A cart's main girder is a box whose wheels run between its two webs, one at each end. You have its lower flange.

Take the girder's middle as datum. The webs' outer faces are 158 mm to each side, and each needs a 10 mm fillet weld along its outside. The bearing seats' back faces stop the flange 1,935 mm to each end. The axles are at 2,100 mm, 100 mm above the flange's upper face. The wheels are 550 mm across their flanges and 130 mm wide, centred between the webs.

With the full load at mid-length, the flange carries a pull of about 640 kN. The cart works indoors. Yearly need: 120.

The pull sets the section. A flange 390 mm wide and 20 mm thick has 7,800 mm², so 640 kN makes 82 MPa in S235. The width also leaves 37 mm outside each web, ample for a 10 mm fillet.

The wheels decide the ends. At the flange's upper face, 100 mm below the axle, a wheel of 275 mm radius still reaches 256 mm along the girder, to 1,844 mm from the middle. The plate has to reach the seats at 1,935, so each end is forked. A slot 176 mm wide runs in to 1,815 mm, which leaves 23 mm beside the wheel and 29 mm ahead of it. The two tines, 107 mm wide, carry on under the webs to the seats. The slot's inner corners have a 30 mm radius, because a sharp corner in a pulled flange invites a crack. It is all one laser-cut outline.

The model, in build123d:

```python
"""Bottom flange. Forked at both ends, where the wheels run between the webs."""

from build123d import *

AXLE_Y = 4200 / 2
PLATE = 15
THICK = 20
BOTTOM_W = 390
COPE = 30  # radius of the slots' inner corners
WHEEL_SLOT_W, WHEEL_SLOT_Y = 176, 1815
SEAT = 150
SEAT_BACK_Y = AXLE_Y - SEAT - PLATE


def outline(points, rounds=()):
    """A closed outline; rounds: (index of a corner, radius)."""
    with BuildSketch() as sketch:
        with BuildLine():
            Polyline(*points, close=True)
        make_face()
        for index, radius in rounds:
            fillet(sketch.vertices().sort_by_distance((*points[index], 0))[0], radius)
    return sketch.sketch


def mirrored(points):
    """The whole of an outline that is symmetric about its Y axis."""
    return points + [(-x, y) for x, y in reversed(points)]


def plate(shape, thickness, holes=()):
    """A flat plate about its middle plane; holes: (x, y, diameter)."""
    with BuildPart() as part:
        with BuildSketch():
            add(shape)
            for x, y, d in holes:
                with Locations((x, y)):
                    Circle(d / 2, mode=Mode.SUBTRACT)
        extrude(amount=thickness / 2, both=True)
    return part.part


side = [(WHEEL_SLOT_W / 2, -WHEEL_SLOT_Y), (WHEEL_SLOT_W / 2, -SEAT_BACK_Y), (BOTTOM_W / 2, -SEAT_BACK_Y)]
side += [(x, -y) for x, y in reversed(side)]

result = plate(outline(mirrored(side), [(k, COPE) for k in (0, 5, 6, 11)]), THICK)
```
